A cargo drone carries its satellite receiver on a short mast, and this foot holds the mast upright on a sloping cover. Measured from the point where the mast's axis meets the cover's top face, the cover rises 15° to the rear, has four holes for M3 screws at ±14.5 mm both along and across the slope, and a 14 mm hole in the middle for the receiver's 3 mm lead. The mast is a tube 16 mm across and 84 mm long with a 32 g receiver on top, a rough landing shakes it at about 10 g, and 50 feet a year are needed for outdoor work from -20 to 50 °C.

The load is small: 32 g at 10 g is 3 N, and about 90 mm up that makes 0.3 N m. Shape matters more than strength, because a level socket has to grow out of a tilted base. At 50 a year I sinter it in PA12, which needs no tool and no angled set-up.

The base is 40 mm square and 4 mm thick, cut at 15° underneath, with 3.4 mm holes for the four screws. A 22 mm boss stands plumb on it. Its socket is 16.3 mm wide and 16 mm deep, which leaves 0.15 mm all round for glue and a wall of nearly 3 mm.

The socket's floor lies 8 mm above the cover on the axis, so almost 6 mm of material remains under its uphill edge. A 10 mm hole through the floor passes the lead straight down into the cover's hole.

CAD program (build123d, mm):

```python
"""Mast foot."""

from build123d import *

UP, DOWN = (Align.CENTER, Align.CENTER, Align.MIN), (Align.CENTER, Align.CENTER, Align.MAX)
CUT = Mode.SUBTRACT
CLEAR = {3: 3.4, 4: 4.5, 5: 5.5, 6: 6.6}
HOOD_SLOPE = 15
MAST_D = 16
MAST_SEAT = 8
MAST_SOCKET = 16
MAST_WAY = 10
MAST_FOOT_W, MAST_FOOT_T, MAST_SCREW = 40, 4, 14.5


def drill(places, d, depth):
    """Holes that go down each place's z axis."""
    with Locations(*places):
        Cylinder(d / 2, depth, align=DOWN, mode=CUT)


with BuildPart() as part:
    with Locations((0, 0, -10)):
        Cylinder(MAST_D / 2 + 3, 10 + MAST_SEAT + MAST_SOCKET, align=UP)
    slope = Plane(Rot(HOOD_SLOPE, 0, 0))
    with BuildSketch(slope):
        RectangleRounded(MAST_FOOT_W, MAST_FOOT_W, 5)
        with GridLocations(2 * MAST_SCREW, 2 * MAST_SCREW, 2, 2):
            Circle(CLEAR[3] / 2, mode=CUT)
    extrude(amount=MAST_FOOT_T)
    split(bisect_by=slope)
    drill([(0, 0, MAST_SEAT + MAST_SOCKET)], MAST_D + 0.3, MAST_SOCKET)
    drill([(0, 0, MAST_SEAT)], MAST_WAY, 20)

result = part.part
```
